A gas strut that helps a robot's shoulder needs a head that closes its barrel and seals and guides the 50 mm rod. Measured outward from the barrel's end face, the bore is 64 mm, with a recess 71.6 mm across and 2.4 mm deep for a 3 mm O-ring, and eight M10 threads, 22 mm deep, on an 88 mm circle. Bought rod parts are two seals 50 × 60 × 7, a bush 50 × 55 × 30 and a wiper 50 × 58 × 5; a bellows cuff grips a 70 mm round at 54 to 74 mm. Nitrogen reaches 360 bar in service and 600 bar in the proof test, when the free rod's piston may rest on this part. The strut swings in a slot that leaves at least 59 mm on each side of its axis. Gas must not creep past a dry seal. 300 a year.

Dry gas needs oil at the seals, so the bore holds, from the gas outward, a seal, an oil chamber, a second seal, the bush and the wiper. An M6 side port fills the chamber; an M6 × 12 set screw then closes it, set in locking compound that also seals the thread.

Everything is round about one axis, so it is turned from hollow C45 bar. The seal grooves are closed, 60 mm across and 8 mm wide; the seals are folded in. The 4 mm land behind the first seal sees about 3 × 36 × 4.9² / 4² = 160 MPa in bending at 360 bar. The proof test governs: at 600 bar it sees 270 MPa, just under the 275 MPa or more at which normalised C45 yields, so the land holds with little to spare.

At the proof pressure the screws carry 60 MPa over a 71.6 mm circle, 242 kN. Eight M10 of class 12.9 hold about 380 kN of preload, so the joint stays shut. The flange is 106 mm across, which covers the screw heads and leaves 6 mm to the slot. It is 36 mm thick and takes both seals and the chamber. An 8 mm spigot centres the gland in the bore.

CAD program (CadQuery, mm):

```python
"""Balancer gland."""

import cadquery as cq

LEAD = 0.8  # lead-in of pilots and seats
PLAY = 0.04
TAP_DRILL = {3: 2.5, 4: 3.3, 5: 4.2, 6: 5, 8: 6.8, 10: 8.5, 12: 10.2, 16: 14, 20: 17.5}
CLEARANCE = {3: 3.4, 4: 4.5, 5: 5.5, 6: 6.6, 8: 9, 10: 11, 12: 13.5, 16: 17.5, 24: 26}


def span(d, z0, z1, low=0, high=0):
    """(d, z) points of one diameter; low and high chamfer its ends, a negative chamfer opens a bore."""
    return [*([(d - 2 * low, z0)] if low else []), (d, z0 + abs(low)), (d, z1 - abs(high)), *([(d - 2 * high, z1)] if high else [])]


BARREL_BORE = 64
ROD_D = 50
GLAND_SCREW, GLAND_D = (10, 55), 106

GLAND_SPIGOT, GLAND_FLANGE, GLAND_LENGTH, GLAND_NOSE = 8, 36, 76, 70
ROD_SEAL, SEAL_GROOVE, SEALS_AT, OIL_CHAMBER, ROD_BUSH, WIPER = (60, 7), 8, (2, 28), (14, 24), (55, 30), (58, 5)
BUSH_AT = GLAND_LENGTH - WIPER[1] - ROD_BUSH[1]

outside = [
    *span(BARREL_BORE - PLAY, -GLAND_SPIGOT, 0, low=1.5),
    *span(GLAND_D, 0, GLAND_FLANGE, 0.5, 0.5),
    *span(GLAND_NOSE, GLAND_FLANGE, GLAND_LENGTH, high=1),
]
inside = [
    *span(ROD_D + 0.2, -GLAND_SPIGOT, BUSH_AT, low=-LEAD),
    *span(ROD_BUSH[0], BUSH_AT, GLAND_LENGTH - WIPER[1]),
    *span(WIPER[0], GLAND_LENGTH - WIPER[1], GLAND_LENGTH, high=-LEAD),
]

gland = (
    cq.Workplane("XZ")
    .polyline([(d / 2, z) for d, z in [*outside, *reversed(inside)]])
    .close()
    .revolve(360, (0, 0, 0), (0, 1, 0))
)

# Seal grooves and oil chamber
for z0, z1 in [*[(z, z + SEAL_GROOVE) for z in SEALS_AT], OIL_CHAMBER]:
    gland = gland.cut(cq.Workplane("XY", origin=(0, 0, z0)).circle(ROD_SEAL[0] / 2).extrude(z1 - z0))

# Screw holes through the flange
gland = (
    gland.copyWorkplane(cq.Workplane("XY", origin=(0, 0, GLAND_FLANGE)))
    .polarArray(88 / 2, 22.5, 360, 8)
    .hole(CLEARANCE[GLAND_SCREW[0]], GLAND_FLANGE + 1)
)

# Threaded oil port into the chamber
result = (
    gland.copyWorkplane(cq.Workplane("XZ", origin=(0, -GLAND_D / 2, sum(OIL_CHAMBER) / 2)))
    .pushPoints([(0, 0)])
    .cboreHole(TAP_DRILL[6], 6, 14, 25)
)
```
